Needed: the seal between a pesticide tank's filler neck and its screw cap, on a drone that tilts and shakes in flight.

The neck's mouth is a flat ring, 80 mm inside and 84 mm outside. The cap is drawn screwed home with its flat floor 2.3 mm above it, but it has no stop: the seal alone ends its travel. Inside the cap, 0.4 mm below the floor, begins a groove 89.5 mm across; the bore below the groove is 84.9 mm. The seal has to stay in the cap when a user with gloves takes it off. In the middle of the floor is a breather valve 12 mm across that must remain free.

The liquid changes from week to week, and some mixes contain oils and solvents. The tank isn't under pressure. 10,000 a year.

The faces are flat and there is no pressure, so a flat ring cut from sheet on a steel-rule die is enough.

FKM is chosen because the liquids vary: it stands oils and many solvents that swell common rubbers.

In the place drawn, sheet 3 mm thick would be squeezed to 2.3 mm, or 23 %, but a hand doesn't bring the cap that far. At 70 Shore A (about 5.5 MPa) the mouth's 515 mm² needs at least 0.23 x 5.5 x 515 = 650 N, which with friction of 0.2 on thread and seal takes about 12 N m. A gloved hand gives some 5 N m, or 260 N: the seal then yields by 0.15 to 0.3 mm and bears on the mouth with 0.5 MPa. That is plenty where there is no pressure, but it takes up little unevenness, so the neck's mouth must be trimmed flat within 0.1 mm.

The ring is 74 mm inside and 88 mm outside. It covers the mouth with 3 mm to spare inward and 2 mm outward, so it seals even when it sits off centre. At 88 mm it is wider than the cap's 84.9 mm bore: it is pushed past, springs into the groove and stays there. The open middle leaves the breather free.

CAD program (OpenSCAD, mm):

```openscad
// Cap seal.

$fn = 192;

CAP_SEAL = [74, 88, 3];  // inner diameter, outer diameter, thickness
eps = 0.01;

difference() {
    cylinder(d = CAP_SEAL[1], h = CAP_SEAL[2]);
    translate([0, 0, -eps])
        cylinder(d = CAP_SEAL[0], h = CAP_SEAL[2] + 2 * eps);
}
```
